- Turns a twin-wheel unit under a carrier and passes 167 kN from slewing ring to axle.
- Datum: steering axis.
- Above: the ring's inner race, 301.9 mm outside, 216 bore, sixteen M16 on 256.
- Through the middle hangs a 150 mm cylinder.
- Below: two lugs 40 thick, 220 long, inner faces at x = ±93, with 10 mm fillets; two skirts, 320 x 20, outer faces at y = ±265.
- On top: 50 mm stops at radius 240, ±73 degrees.
- Encoder from below at (234, 0): 36 mm pilot, M4 at ±(26, 26). M12 x 1 sensor at (150, -170).
- Junction box from below: M6 at (-160, ±72). Its 46 mm plug passes at (-293, 0).
- Cable tray on top: M8 at radius 235, at 25, 90 and 125 degrees; mirrored on left-hand units.
- 80 a year.

The load path is short. The lugs' middles are 113 mm from the axis and the ring's screws 128, so beside the lugs the force passes almost straight down, and the plate has to bridge only the 186 mm between them. I use 40 mm S355, which welds well and leaves 23 mm of thread for the M16 screws.

The 160 mm bore clears the cylinder by 5 mm all round, and the lugs' inner fillets end 3 mm outside it. A recess 302 mm across and 3 mm deep centres the ring, so its screws needn't.

The outline is 445 x 560 mm. It reaches x = 270 to carry the encoder, and stops at -175, well short of the plug. The tray's three threads are repeated in mirror image, so one plate serves both sides of the vehicle.

The blank is flame-cut. Recess, small holes and threads are machined after lugs, skirts and stops are welded on, because that heat would warp a finished ring seat.

CAD program (CadQuery, mm):

```python
"""Turntable."""

import math
import cadquery as cq

TABLE_T = 40
TABLE_X = 175
TABLE_Y = 280
TABLE_NOSE = (270, 170)
TABLE_BORE = 160
SLEW_RACE = 302
SLEW_SINK = 3
SLEW_MODULE = 4
SLEW_TEETH = 100
ENCODER_TEETH = 17
ENCODER_AT = (SLEW_MODULE * (SLEW_TEETH + ENCODER_TEETH) / 2, 0)
ENCODER_PILOT = 36
ENCODER_SCREWS = [(-26, -26), (26, 26)]
HOME_AT = (150, -170)
JUNCTION_SCREWS = [(-160, -72), (-160, 72)]
TROUGH_TABS = (25, 90, 125)
TROUGH_SCREW_R = 235
METRIC = {3: (0.5, 3.4, 5.5, 2.5), 4: (0.7, 4.5, 7, 3), 5: (0.8, 5.5, 8.5, 4), 6: (1, 6.6, 10, 5), 8: (1.25, 9, 13, 6),
          10: (1.5, 11, 16, 8), 12: (1.75, 13.5, 18, 10), 16: (2, 17.5, 24, 14)}


def polar(radius, angle):
    return radius * math.cos(math.radians(angle)), radius * math.sin(math.radians(angle))


def bolt_circle(diameter, count, start=0):
    return [polar(diameter / 2, start + 360 * k / count) for k in range(count)]


def around(centre, points):
    return [(centre[0] + x, centre[1] + y) for x, y in points]


INNER_RING_SCREWS = bolt_circle(256, 16, 11.25)
TROUGH_SCREWS = [polar(TROUGH_SCREW_R, angle) for angle in TROUGH_TABS]


def drilled_depth(size, depth):
    return depth + 3 * METRIC[size][0]


TABLE_THREADS = {6: JUNCTION_SCREWS, 4: around(ENCODER_AT, ENCODER_SCREWS)}
TROUGH_THREADS = TROUGH_SCREWS + [(x, -y) for x, y in TROUGH_SCREWS]  # for a trough on either side

bottom = cq.Workplane("XY")
top = cq.Workplane("XY", origin=(0, 0, TABLE_T))
seat = cq.Workplane("XY", origin=(0, 0, TABLE_T - SLEW_SINK))

side = [(-TABLE_X, TABLE_Y), (TABLE_X, TABLE_Y), TABLE_NOSE]
table = (
    cq.Workplane("XY")
    .polyline([(x, -y) for x, y in side] + side[::-1])
    .close()
    .extrude(TABLE_T)
    .edges("|Z")
    .fillet(15)
)

# slew ring seat with its lead-in, and the bore
table = (
    table.copyWorkplane(top)
    .circle(SLEW_RACE / 2)
    .cutBlind(-SLEW_SINK)
    .faces(">Z")
    .edges(cq.selectors.RadiusNthSelector(-1))
    .chamfer(0.5)
    .copyWorkplane(top)
    .hole(TABLE_BORE)
)

# blind threads, with the tap drill three pitches deeper
table = (
    table.copyWorkplane(seat)
    .pushPoints(INNER_RING_SCREWS)
    .hole(16 - METRIC[16][0], drilled_depth(16, 23))
    .copyWorkplane(seat)
    .pushPoints(INNER_RING_SCREWS)
    .hole(16, 23)
)

table = (
    table.copyWorkplane(top)
    .pushPoints(TROUGH_THREADS)
    .hole(8 - METRIC[8][0])
    .copyWorkplane(top)
    .pushPoints(TROUGH_THREADS)
    .hole(8, 16)
    .copyWorkplane(top)
    .pushPoints([ENCODER_AT])
    .hole(ENCODER_PILOT)
    .copyWorkplane(top)
    .pushPoints([HOME_AT])
    .hole(12)
)

# threads from below
for size, points in TABLE_THREADS.items():
    table = (
        table.copyWorkplane(top)
        .pushPoints(points)
        .hole(size - METRIC[size][0])
        .copyWorkplane(bottom)
        .pushPoints(points)
        .circle(size / 2)
        .cutBlind(3 * size)
    )

result = table
```
